- Retains a swinging eyepiece housing on a microscope body, from inside.
- Datum: the body's inner washer seat. Depths run inward, away from it.
- On the seat lies a PTFE washer, 33 x 24.2 x 0.5 mm.
- Next comes a wave washer, 24.4 x 29 mm, which gives the swing its friction: 27 N when squeezed to 0.9 mm.
- The pivot has an M22 x 0.5 thread from 1.7 to 4.3 mm deep and ends there.
- A push on the eyepiece tips the pivot with 4 N·m. The housing must not rock visibly, yet must still swing.
- The seat is a 34.5 mm round face on a raised pad inside the body; the nut is reached only from its inner face.
- 8,000 a year.

The wave washer alone can't stop the rocking: 27 N at 16.5 mm radius resists 0.45 N·m against 4. So the nut does two jobs. The wave washer sits in a recess, 29.4 mm across and 0.88 mm deep, and a solid rim round it stands 0.02 mm short of the PTFE washer. In normal use the spring sets the friction; under a push the rim takes over, with about 120 N at its 33 mm edge.

That play has to be set by turning the nut, and the 0.5 mm pitch makes it easy: 0.02 mm is about 14 degrees. Thread lock then holds it.

I turn the nut from brass tube, with the thread, recess floor and rim in one chucking so the rim stays square to the thread: a tilt of 0.02 mm across it would double the play on one side. Flats for a spanner wouldn't be reachable so deep inside the body, so two 2 mm holes in the inner face take a pin spanner. They stop 1.2 mm short of the recess floor.

The part in OpenSCAD (millimetres):

```openscad
// Pivot nut. The wave washer lies in its recess; its rim backs the washer up.
// Z points outward, and the body's inner washer seat is at z = -12.5 (BACK_SEAT).

$fn = 96;

SIDES = [1, -1];  // right, left
BREAK = 0.2;
WAVE_GAP = 0.9;  // the wave washer is squeezed to this height
PIVOT_THREAD = [22, 0.5];
BACK_SEAT = -12.5;
SLIP_T = 0.5;
NUT_D = 33;
NUT_RECESS = 29.4;
NUT_T = 2.9;
NUT_PLAY = 0.02;  // the nut's rim is set to this play and locked, so the housing can't rock
SPRING_SEAT = BACK_SEAT - SLIP_T - WAVE_GAP;

PIVOT_END = SPRING_SEAT - NUT_T;
NUT_TOP = SPRING_SEAT + WAVE_GAP - NUT_PLAY;
SPANNER_HOLES = [for (side = SIDES) [side * 13.6, 0]];

eps = 0.01;

module nut_profile() {
    bore_r = PIVOT_THREAD[0] / 2;
    recess_r = NUT_RECESS / 2;
    nut_r = NUT_D / 2;

    // both ends of the thread, the rim's top, the outer bottom corner
    polygon([
        [bore_r + BREAK, PIVOT_END],
        [nut_r - BREAK, PIVOT_END],
        [nut_r, PIVOT_END + BREAK],
        [nut_r, NUT_TOP - BREAK],
        [nut_r - BREAK, NUT_TOP],
        [recess_r + BREAK, NUT_TOP],
        [recess_r, NUT_TOP - BREAK],
        [recess_r, SPRING_SEAT],
        [bore_r + BREAK, SPRING_SEAT],
        [bore_r, SPRING_SEAT - BREAK],
        [bore_r, PIVOT_END + BREAK]
    ]);
}

module nut() {
    difference() {
        rotate_extrude() nut_profile();

        for (p = SPANNER_HOLES)
            translate([p[0], p[1], PIVOT_END - eps])
                cylinder(d = 2, h = NUT_T - 1.2 + eps);
    }
}

nut();
```
